The front cap closes an actuator's barrel and guides and seals its 50 mm chromed rod.

All positions run forward from the barrel's end face, in mm. The barrel is 93 across, with an 82 seat 9.5 deep behind that face, an O-ring 78 x 2 and a 4 mm dowel at (41.5, 21.5). Four 10 mm tie rods on a 72 square come through; their round nuts, 16 across and 19 long, mustn't stand proud. Behind, a rubber stop ring, 60 inside and 8 thick, rests on the plane at -9. In front, the rod's end fitting comes back to 57.

Bought parts to house: a bush 50 x 55 x 20, a U-cup seal 50 x 60 x 7, and a wiper 50 x 58 with a 4 mm foot and 7 high.

A side load of 100 N at the rod's far end puts about 600 N on the bush. An overrun may push the cap forward with 22 kN. Dust and oil mist. 300 a year.

Bush, seals and barrel spigot must share one axis, so after milling the 95 mm square I turn all of them in one chucking. The material is 6061, anodised black.

The bush goes in from behind, from -11 to 9, so much of it lies inside the spigot and the cap stays short. Its pressure is only 600 / (50 x 20) = 0.6 MPa. Ahead of it come a 2 mm land, an 8 mm groove for the seal, another land and the wiper's groove. The lands are 50.5 across and never touch the rod. The seal folds into its closed groove, so no retaining ring is needed. All this ends at 28.

The tie rod nuts sink into counterbores 19.5 deep, which leaves 8.5 beneath them. An overrun puts 5.5 kN on each, about 67 MPa under the nut's chamfered face, on top of its tightening. Behind, the spigot ends at -9, and a 60 mm nose 2 high centres the rubber ring.

CAD program (CadQuery, mm):

```python
"""Front cap."""

import cadquery as cq

FRAME, FRAME_CORNER = 95, 4  # square, corner chamfer
EDGE = 0.5  # chamfer of edges, and lead-in
PLAY = 0.05  # comes off the spigot's diameter
CLEAR = {3: 3.4, 4: 4.5, 5: 5.5, 6: 6.6, 10: 11}
DOWEL_D = 4
DOWEL_DRILL = 3.8
DOWEL_SEAT = 3.98
DOWEL_DEPTH = 7
DOWEL_AT = (41.5, 21.5)
CAP_L = 28
SEAT_D = 82
TIE_PATTERN = 72
TIE_NUT_D = 16
TIE_NUT_L = 19
TIE_CBORE = (TIE_NUT_D + 0.5, TIE_NUT_L + 0.5)
CAP_SPIGOT = 9
NOSE_D, NOSE_L = 60, 2  # centres the rubber ring
ORING_GROOVE_D = 78.8
ORING_GROOVE_W = 2.7
ORING_Z = 2
ROD_D = 50
BUSH_D, BUSH_L = 55, 20
LAND_D, LAND_L = 50.5, 2
SEAL_D = 60
SEAL_GROOVE_W = 8
WIPER_D = 58
WIPER_GROOVE_W = 4
WIPER_LIP_D = 55
CAP_BACK = -CAP_SPIGOT - NOSE_L
SEAL_Z = CAP_BACK + BUSH_L + LAND_L
WIPER_Z = SEAL_Z + SEAL_GROOVE_W + LAND_L


def turned(points):
    """A turned piece, from (diameter, z) corners."""
    return (
        cq.Workplane("XZ")
        .polyline([(d / 2, z) for d, z in points])
        .close()
        .revolve(360, (0, 0, 0), (0, 1, 0))
    )


def ring(bore, outside, z0, z1):
    return turned([(bore, z0), (outside, z0), (outside, z1), (bore, z1)])


def dowel_seat():
    """The reamed seat and its drilled end, with a 90 degree countersink at the face."""
    sink = DOWEL_D + 0.6
    return turned([
        (0, 0), (sink, 0), (DOWEL_SEAT, (sink - DOWEL_SEAT) / 2), (DOWEL_SEAT, DOWEL_DEPTH),
        (DOWEL_DRILL, DOWEL_DEPTH), (DOWEL_DRILL, DOWEL_DEPTH + 1), (0, DOWEL_DEPTH + 1),
    ])


def spigot_profile(length):
    """From the cap's rear face outward: the spigot in the barrel's seat, and the nose that centres the rubber ring."""
    d = SEAT_D - PLAY
    return [(d, 0), (d, length - EDGE), (d - 2 * EDGE, length), (NOSE_D, length), (NOSE_D, length + NOSE_L - EDGE), (NOSE_D - 2 * EDGE, length + NOSE_L)]


CAP_BORE = [(BUSH_D + 0.8, CAP_BACK), (BUSH_D, CAP_BACK + 1), (BUSH_D, CAP_BACK + BUSH_L), (LAND_D, CAP_BACK + BUSH_L),
            (LAND_D, WIPER_Z + WIPER_GROOVE_W), (WIPER_LIP_D, WIPER_Z + WIPER_GROOVE_W), (WIPER_LIP_D, CAP_L)]

cap = (
    cq.Workplane("XY")
    .rect(FRAME, FRAME)
    .extrude(CAP_L)
    .edges("|Z")
    .chamfer(FRAME_CORNER)
    .union(turned([(0, 0), *[(d, -z) for d, z in spigot_profile(CAP_SPIGOT)], (0, CAP_BACK)]))
    .cut(ring(ORING_GROOVE_D, SEAT_D, -ORING_Z - ORING_GROOVE_W, -ORING_Z))
    .cut(turned([(0, CAP_BACK), *CAP_BORE, (0, CAP_L)]))
    .cut(ring(ROD_D, SEAL_D, SEAL_Z, SEAL_Z + SEAL_GROOVE_W))
    .cut(ring(ROD_D, WIPER_D, WIPER_Z, WIPER_Z + WIPER_GROOVE_W))
    .faces(">Z")
    .workplane(origin=(0, 0, CAP_L))
    .rarray(TIE_PATTERN, TIE_PATTERN, 2, 2)
    .cboreHole(CLEAR[10], *TIE_CBORE)
    .cut(dowel_seat().translate((*DOWEL_AT, 0)))
)

result = cap
```
